Closes the far end of a linear module's extruded body and holds the screw's floating bearing. 2,000 a year.

Datum: the body's end face, its centreline and the machine bed.
- Body: M4 threads at ±34.5, 7.5 and 30 high; 4 mm dowels at ±28.5, 24.5 high, standing out 6 mm. Only the body may touch the bed.
- Channel in the body: 49 wide, narrowing to 37 at the top, 62.5 high.
- Outside of the body: 82 wide up to 36 high, then 55, and 57 from 52.5 high to the top.
- Bearing 22 x 6, axis 41 high, starting at the end face. It must slide as the screw grows. The screw ends 9 mm outside.
- Rubber stop ring of 90 Shore A, 32 outside, 24 inside and 36 long, its back 3 mm inside the end face. It stops 35 kg at 450 mm/s (3.5 J) over about 6 mm.
- Seal strip clamp: two M3, 30 apart, 5 mm inside, 62.5 high.
- Nuts for M3 must still enter the body's side slots, 57.5 high and 5 deep.

Bearing and dowels must share one position, so the block is milled from 6061 plate, with the bore and dowel holes made in one set-up.

A boss reaches 10 mm into the channel to carry the stop ring and the strip's threads. It is 36 mm wide, 0.5 mm clear of the mouth on each side. The ring pushes past a 31 mm lip and swells into a 31.7 mm groove.

The 22 mm bore runs on to 11 mm outside the end face. That lets the bearing slide, clears the screw by 2 mm and leaves a 3.5 mm closing wall.

Rubber of 90 Shore A has a modulus of about 21 MPa, so the ring, with 352 mm² of section and 36 mm of length, gives about 200 N/mm. Stopping 3.5 J takes 6 mm and peaks near 1200 N, if the ring acts as a linear spring. That pull lies above the M4 screws and tips the block, so the upper two carry about 780 N each, before the share of the moving parts. The heads are sunk 6.5 mm, with 8 mm of metal under them.

The underside is 0.5 mm above the bed. Side pockets 6 mm high let the nuts into the slots. Inside corners of the outline have a 1.6 mm cutter radius.

The model, in CadQuery:

```python
"""End block."""

import cadquery as cq

AXIS_Z = 41
PITCH = {3: 0.5, 4: 0.7, 5: 0.8, 6: 1}
CLEAR = {3: 3.4, 4: 4.5, 5: 5.5}
CLAMP_THREAD = 8
WAIST_Y = 27.5
TOP_Y = 28.5
LEDGE_Z = 36
BAND_Z = 52.5
TOP_Z = 62.5
MOUTH_Y = 18.5
SLOT_Z = 57.5
SLOT_DEPTH = 5
END_HOLES = [(s * 34.5, z) for s in (-1, 1) for z in (7.5, 30)]
PIN_HOLES = [(s * 28.5, 24.5) for s in (-1, 1)]  # ISO 2338 dowels place the block on the body
PIN_L = 16
PIN_DEPTH = 10
PIN_SLIP = 4.01
CLAMP_L = 10
CLAMP_HOLES = [(0, -15), (0, 15)]
END_T = 14.5
END_Y = 40.5
BLOCK_Z = 0.5  # the block stands clear of the machine bed: only the body seats on it
BLOCK_GRIP, BLOCK_BORE, ENTRY_L, ENTRY_H = 8, 8, 6.5, 6
CORNER_R = 1.6  # inside corners of the outline and the side pockets
BOSS_L, BOSS_Y, BOSS_Z, BOSS_R, LEAD_IN = CLAMP_L, MOUTH_Y - 0.5, 23, 0.5, 0.6
END_BUMPER_D = 32
END_SEAT = 7
LIP_SQUEEZE, SEAT_SQUEEZE, BUMPER_GROOVE = 1, 0.3, 2
FLOAT_D = 22
FLOAT_DEPTH = 21


def mirrored(half):
    """A whole section from its +y half."""
    return half + [(-y, *rest) for y, *rest in reversed(half)]


def turned(profile):
    """A round tool on the bearing's axis, from its (x, radius) points."""
    return (
        cq.Workplane("XY", origin=(0, 0, AXIS_Z))
        .polyline(profile)
        .close()
        .revolve(360, (0, 0, 0), (1, 0, 0))
    )


END_OUTLINE = mirrored([(END_Y, BLOCK_Z), (END_Y, LEDGE_Z - 1), (END_Y - 1, LEDGE_Z), (WAIST_Y + 2, LEDGE_Z), (WAIST_Y, LEDGE_Z + 2),
                        (WAIST_Y, BAND_Z - 1), (TOP_Y, BAND_Z), (TOP_Y, TOP_Z - 0.5), (TOP_Y - 0.5, TOP_Z)])


def boss(bumper, seat):
    """Reaches into the body: it carries the bumper and the strip clamp's threads.."""
    lip_r = (bumper - LIP_SQUEEZE) / 2
    groove_r = (bumper - SEAT_SQUEEZE) / 2
    floor = BOSS_L - seat
    bore = turned([
        (floor, 0),
        (floor, groove_r),
        (floor + BUMPER_GROOVE, groove_r),
        (floor + BUMPER_GROOVE, lip_r),  # the bumper swells again behind this lip
        (BOSS_L - LEAD_IN, lip_r),
        (BOSS_L, lip_r + LEAD_IN),
        (BOSS_L, 0),
    ])
    return (
        cq.Workplane("YZ", origin=(0, 0, (BOSS_Z + TOP_Z) / 2))
        .rect(2 * BOSS_Y, TOP_Z - BOSS_Z)
        .extrude(BOSS_L)
        .edges("|X")
        .fillet(BOSS_R)
        .cut(bore)
        .copyWorkplane(cq.Workplane("XY", origin=(CLAMP_L / 2, 0, TOP_Z)))
        .pushPoints(CLAMP_HOLES)
        .hole(3, CLAMP_THREAD)
        .copyWorkplane(cq.Workplane("XY", origin=(CLAMP_L / 2, 0, TOP_Z)))
        .pushPoints(CLAMP_HOLES)
        .hole(3 - PITCH[3], CLAMP_THREAD + 3 * PITCH[3])
    )


block = (
    cq.Workplane("YZ")
    .polyline(END_OUTLINE)
    .close()
    .extrude(-END_T)
    .edges("|X")
    .filter(lambda e: round(abs(e.Center().y), 3) in (WAIST_Y, WAIST_Y + 2))
    .fillet(CORNER_R)
    .union(boss(END_BUMPER_D, END_SEAT))
)

# housing seat 6900
seat_x = BOSS_L - END_SEAT
block = block.cut(turned([
    (BOSS_L - FLOAT_DEPTH, 0),
    (BOSS_L - FLOAT_DEPTH, FLOAT_D / 2),
    (seat_x - LEAD_IN, FLOAT_D / 2),
    (seat_x, FLOAT_D / 2 + LEAD_IN),
    (seat_x, 0),
]))

block = (
    block.copyWorkplane(cq.Workplane("YZ"))
    .pushPoints(PIN_HOLES)
    .hole(PIN_SLIP, PIN_L - PIN_DEPTH + 1)
    .copyWorkplane(cq.Workplane("ZY", origin=(-END_T, 0, 0)))
    .pushPoints([(z, y) for y, z in END_HOLES])
    .cboreHole(CLEAR[4], BLOCK_BORE, END_T - BLOCK_GRIP)
)

# nuts enter the side slots here
entries = (
    cq.Workplane("XY", origin=(0, 0, SLOT_Z))
    .pushPoints([(0, -TOP_Y), (0, TOP_Y)])
    .box(2 * ENTRY_L, 2 * SLOT_DEPTH, ENTRY_H)
    .edges("|Y")
    .fillet(CORNER_R)
)

result = block.cut(entries)
```
